This shaft carries the rolling front drum of a sewer robot and lets its wiring through. Distances are from the front bearing's front face, rearward positive.

- Drum: 28 mm bore, 5 thick, its rear face at -5.5; six M5 screws on a 43 mm circle.
- Shaft seal: 60 mm lip, between -5 and 0.
- Two bearings, bore 55, at 0 to 9 and 18 to 27; behind them a ring nut M50x1, 5 thick.
- Gear: bore 30, 11 wide, from 32.2, with a 4 mm key. A loose stop ring of bore 30 turns behind it, up to 50. The carriage's fixed wall stands at 50.2.
- A connector 20.8 across enters from the front, 17 deep from the front face of the drum's 5 mm floor.
- Loads: 32 N·m of torque, with peaks of 42; 93 N·m of bending at the front bearing.
- Water and grit at the seal.
- 60 a year.

The connector sets the through bore at 21 mm, and the bearings set the outside at 55, so bending is no concern: 93 N·m / 16,000 mm³ = 6 MPa. Corrosion at the seal matters more, and the key needs hard flanks. Tempered 420 stainless suits both.

A flange of 60 mm does three jobs: the seal runs on its rim, the front bearing stops on its back, and the drum bolts to its face, with an O-ring groove outside the screws. A 27.96 spigot centres the drum. The flange's back edge enters the seal's lip first, and a sharp one can cut the lip, so it has a polished round of 0.6 mm. The lip then runs 1 mm from the flange's back, clear of the round, and the front bearing keeps a flat shoulder 1.9 mm high.

Behind the bearing seat the diameters step down, apart from a thread relief, to the M50 thread and the 30 mm gear seat, so everything goes on from the rear: the nut and the stop ring freely, the bearings and the gear pressed, on seats 0.01 and 0.04 mm over size. The keyway leaves 2.3 mm above the bore. The key's force at peak is 42 / 0.015 = 2.8 kN.

Seats, thread and bore are turned in one chucking to keep them in line.

CAD program (CadQuery, mm):

```python
"""Roll shaft. Hollow, for the loom. It lies about y, which runs rearward; the front bearing's front face is at y = -87"""

import math
import cadquery as cq

TAP_DRILL = {2: 1.6, 2.5: 2.05, 3: 2.5, 4: 3.3, 5: 4.2, 6: 5, 10: 9, 14: 12}
GROOVE_W = 2
GROOVE_H = 1.15
JOURNAL = 0.01
DRUM_REAR = -92.5
DRUM_WALL = 5
GEAR_Y = -54.8
GEAR_W = 11
GEAR_FLOOR = -36.8
DRUM_PCR, ROLL_KEY = 21.5, 5.8


def around(radius, count, start=0):
    return [(radius * math.cos(a), radius * math.sin(a)) for k in range(count) for a in [math.radians(start + k * 360 / count)]]


def half_section_y(*corners):
    """Corners (radius, y) of a piece that is turned about y, and that axis."""
    return cq.Workplane("XY").polyline(corners).close().revolve(360, (0, 0), (0, 1))


def tap(m, depth):
    """Blind threads, drilled two pitches deeper."""
    d = TAP_DRILL[m]
    drilled = depth + 2 * (m - d)
    return half_section_y((0, 0), (m / 2, 0), (m / 2, depth), (d / 2, depth), (d / 2, drilled), (0, drilled + 0.3 * d))


end, face, r = GEAR_FLOOR - 0.3, DRUM_REAR - DRUM_WALL, (55 + JOURNAL) / 2

# The flange's back edge enters the seal's lip first, so its round is polished
shaft = (
    cq.Workplane("XY")
    .moveTo(11.5, face)
    .lineTo(13.5, face)
    .lineTo(13.98, face + 0.5)
    .lineTo(13.98, DRUM_REAR)
    .lineTo(29.5, DRUM_REAR)
    .lineTo(30, DRUM_REAR + 0.8)
    .lineTo(30, -87 - 0.6)
    .tangentArcPoint((30 - 0.6, -87), relative=False)
    .lineTo(r, -87)
    .lineTo(r, -62.5)
    .lineTo(27, -62)
    .lineTo(24.2, -62)
    .lineTo(24.2, -60)
    .lineTo(25, -60)
    .lineTo(25, GEAR_Y - 0.7)
    .lineTo(24.3, GEAR_Y)
    .lineTo(15.02, GEAR_Y)
    .lineTo(15.02, GEAR_Y + GEAR_W)
    .lineTo(14.95, GEAR_Y + GEAR_W + 0.2)
    .lineTo(14.95, end - 0.5)
    .lineTo(14.5, end)
    .lineTo(11.5, end)
    .lineTo(10.5, end - 1)
    .lineTo(10.5, face + 1)
    .close()
    .revolve(360, (0, 0), (0, 1))
)

key = cq.Workplane("XY", origin=(0, GEAR_Y + ROLL_KEY, 12.8)).slot2D(10, 4, 90).extrude(4)
shaft = shaft.cut(key)

for x, z in around(DRUM_PCR, 6):
    shaft = shaft.cut(tap(5, 9).translate((x, DRUM_REAR, z)))

groove = cq.Workplane("XZ", origin=(0, DRUM_REAR, 0)).circle(26 + GROOVE_W).circle(26).extrude(-GROOVE_H)
shaft = shaft.cut(groove)

result = shaft
```
